- A pair of these carries a wafer-frame rack in one gloved hand; 1,200 a year.
- Datum: the pivot axis, which runs front to back. The twin's axis is parallel, 66 mm away.
- Pivots: two 3 mm pins. Each crosses a channel with faces 35.5 and 50 mm from the middle of the axis.
- Raised, the two lean inward and rest on each other. The finger opening must be at least 70 mm wide and 30 mm high above the rack's top, which is 4 mm above the axis.
- Folded outward, each may not rise above that top, and rests on a floor 4.5 mm below the axis. Blocks stand 81.5 mm out.
- Proof load: 100 N upward on each grip.
- Wiped with isopropanol, washed, dried at 80 °C.

The folded position sets the thickness: with 4 mm above the axis and 4.5 mm below it, an 8 mm plate fits. The leg ends are rounded to 4 mm radius, so they turn 0.5 mm clear of the floor.

A reach of 57 mm makes the pair meet at a lean of 58°, with the grip's underside about 35 mm above the rack. It also folds well short of the blocks. The width of 99 mm leaves 0.5 mm to each outer face, and 9 mm legs leave an 81 mm opening.

The grip is 6.5 mm deep at its thinnest. Lifting 100 N through leaning legs means 118 N along them; at mid-grip over 90 mm that gives about 50 MPa, low for 6061-T6.

Four finger hollows at 23 mm pitch spread the load. Their 6 mm radius suits a normal milling cutter. Edges are rounded by 1 mm for the glove, and the pivot holes are reamed to 3.1 mm to run freely.

CAD program (build123d, mm):

```python
"""Handle."""

from math import asin, degrees
from build123d import *

HANDLE_L, HANDLE_W, HANDLE_T, HANDLE_R, HANDLE_EDGE = 57, 99, 8, 10, 1
LEG_W, GRIP_W, FINGERS, FINGER_R, RIDGE_R = 9, 6.5, 4, 6, 24
LEG_HOLE = 3.1
FINGER_PITCH = (HANDLE_W - 2 * (LEG_W + FINGER_R)) / (FINGERS - 1)
FINGER_SLOPE = asin(FINGER_PITCH / 2 / (FINGER_R + RIDGE_R))


def handle_outline():
    """The pivot axis is the y axis, and the legs run along +x to the grip."""
    inner, heel = HANDLE_W / 2 - LEG_W, -HANDLE_T / 2
    slope = degrees(FINGER_SLOPE)
    corner, hollow, ridge = (FINGER_R, 90 + slope), (FINGER_R, 2 * slope), (RIDGE_R, -2 * slope)
    with BuildSketch() as outline:
        with Locations((heel, 0)):
            Rectangle(HANDLE_L - heel, HANDLE_W, align=(Align.MIN, Align.CENTER))
        fillet(outline.vertices().group_by(Axis.X)[-1], HANDLE_R)
        with BuildLine():
            edge = Polyline((heel, inner), (heel, -inner), (HANDLE_L - GRIP_W - FINGER_R, -inner))
            for radius, turn in corner, *[ridge, hollow] * (FINGERS - 2), ridge, corner:
                edge = JernArc(edge @ 1, edge % 1, radius, turn)
            Line(edge @ 1, (heel, inner))
        make_face(mode=Mode.SUBTRACT)
    return outline.sketch


with BuildPart() as handle:
    extrude(handle_outline(), amount=HANDLE_T / 2, both=True)
    fillet(handle.edges().filter_by(Plane.XY).filter_by_position(Axis.X, 0, HANDLE_L), HANDLE_EDGE)
    # Round leg ends and pivot holes
    with BuildSketch(Plane.XZ):
        Rectangle(HANDLE_T, HANDLE_T, align=(Align.MAX, Align.CENTER))
        Circle(HANDLE_T / 2, mode=Mode.SUBTRACT)
        Circle(LEG_HOLE / 2)
    extrude(amount=HANDLE_W, both=True, mode=Mode.SUBTRACT)

result = handle.part
```
